Covers, computer, control board, speaker, antenna and camera post of a floor robot, about 5 kg in all, stand on this level plate, which rests on brackets at z = 432.5. From the robot's middle (x forward, y left), M4 screws go down into the brackets at (7, ±128), (7, ±162) and (134, ±108); eighteen more M4 screws enter from above with nothing to hold a nut below, eight of them for the covers at (±177, ±70), (40, ±180) and (−95, ±179), four for the computer at (50 and 110, 36 and 148), two each for the speaker and the antenna at (−80 and −16, ±143) and two for the camera post at (152.5, ±20), and four 4.2 mm board standoffs stand at (45 and 125, −139 and −49). A well 176 × 220 mm centred at (−66, 0) passes through, as do a 51 mm cable bush at (60, −6) and two latch teeth, 4 mm thick and 14 mm long, at about (−111, ±150), which hold a tank against 30 N; the surrounding cover leaves 374 × 378 mm with 106 mm corners, and 1,500 are needed a year.

This is a flat plate with many holes, so it is laser cut from 2 mm steel and zinc plated, with no bends. It measures 370 × 376 mm with 104 mm corners and weighs about 1.4 kg.

M4 in 2 mm of steel would hold fewer than three turns. The eighteen blind screws therefore get clinch nuts, pressed into 5.4 mm holes from below. The bracket screws pass through plain 4.5 mm holes.

The well's opening is 0.6 mm larger all round than the well. That leaves a strip 30 mm wide behind it, enough for the rear cover screws. The latch slots are 11 × 24 mm and turned to face the tank's corners, so the teeth find them although the tank has some play.

The part in CadQuery (millimetres):

```python
"""Head plate."""

import math
import cadquery as cq

SIDES = (1, -1)
CLEAR4 = 4.5
CLINCH_D = 5.4
BODY_X = 81
BODY_Y = 84
SHELL_SCREWS_FRONT = [(x, s * y) for x, y in ((177, 70), (40, 180)) for s in SIDES]
SHELL_SCREWS_REAR = [(x, s * y) for x, y in ((-177, 70), (-95, 179)) for s in SIDES]
LATCH_TURN = 21
TOOTH_U = 72
WELL_X, WELL_L, WELL_W, WELL_R, WELL_TOP, WELL_DRAFT = -66, 180, 224, 30, 590, 0.75
PLATE_Z = 434.5
SHEET = 2
WING_X = -7
WING_HEADS = (128, 162)
TRAY_X = 146
TRAY_SCREWS = (-108, 108)
PLATE_WAY = (60, -6)
WAY_D = 51
CONTROL_BOARD = (90, 100)
CONTROL_AT = (85, -94)
COMPUTER_AT = (80, 92)
SPEAKER_AT = (-48, 143)
ANTENNA_AT = (-48, -143)
EYE_POST_X = 167.5


def level(z):
    """Sketch plane with x and y."""
    return cq.Workplane("XY", origin=(0, 0, z))


def pair(at, dx=0, dy=0):
    return [(at[0] + s * dx / 2, at[1] + s * dy / 2) for s in SIDES]


def four(at, dx, dy):
    return [(at[0] + sx * dx / 2, at[1] + sy * dy / 2) for sx in SIDES for sy in SIDES]


def pegs(d, spots, z0, z1):
    """Upright pins, bosses or holes, d across."""
    return level(z0).pushPoints(spots).circle(d / 2).extrude(z1 - z0)


def latch_place(side, z):
    """Latch coordinates: x points out of the tank's corner."""
    turn = math.radians(side * (90 + LATCH_TURN))
    return cq.Plane(
        origin=(-BODY_X, side * BODY_Y, z),
        xDir=(math.cos(turn), math.sin(turn), 0),
        normal=(0, 0, 1),
    )


WING_HEAD_SCREWS = [(WING_X + 14, s * y) for s in SIDES for y in WING_HEADS]
TRAY_HEAD_SCREWS = [(TRAY_X + SHEET - 14, y) for y in TRAY_SCREWS]
CONTROL_POSTS = four(CONTROL_AT, CONTROL_BOARD[0] - 10, CONTROL_BOARD[1] - 10)
EYE_POST_SCREWS = pair((EYE_POST_X - 15, 0), 0, 40)
HEAD_UNIT_SCREWS = four(COMPUTER_AT, 60, 112) + pair(SPEAKER_AT, 64) + pair(ANTENNA_AT, 64)
HEAD_PLATE_NUTS = SHELL_SCREWS_FRONT + SHELL_SCREWS_REAR + EYE_POST_SCREWS + HEAD_UNIT_SCREWS

z0, z1 = PLATE_Z - SHEET, PLATE_Z
part = (
    level(z0)
    .rect(2 * (BODY_X + 104), 2 * (BODY_Y + 104))
    .extrude(SHEET)
    .edges("|Z")
    .fillet(104)
)

# The well narrows downward; the opening clears it by 0.6
by = (WELL_TOP - PLATE_Z) * math.tan(math.radians(WELL_DRAFT)) - 0.6
well = (
    level(z0)
    .center(WELL_X, 0)
    .rect(WELL_L - 2 * by, WELL_W - 2 * by)
    .extrude(SHEET)
    .edges("|Z")
    .fillet(WELL_R - by)
)
part = part.cut(well)

for side in SIDES:
    slot = (
        cq.Workplane(latch_place(side, z0))
        .center(TOOTH_U - 2.5, 0)
        .rect(11, 24)
        .extrude(SHEET)
        .edges("|Z")
        .fillet(1)
    )
    part = part.cut(slot)

result = (
    part
    .cut(pegs(WAY_D, [PLATE_WAY], z0, z1))
    .cut(pegs(CLEAR4, WING_HEAD_SCREWS + TRAY_HEAD_SCREWS, z0, z1))
    .cut(pegs(4.2, CONTROL_POSTS, z0, z1))
    .cut(pegs(CLINCH_D, HEAD_PLATE_NUTS, z0, z1))
)
```
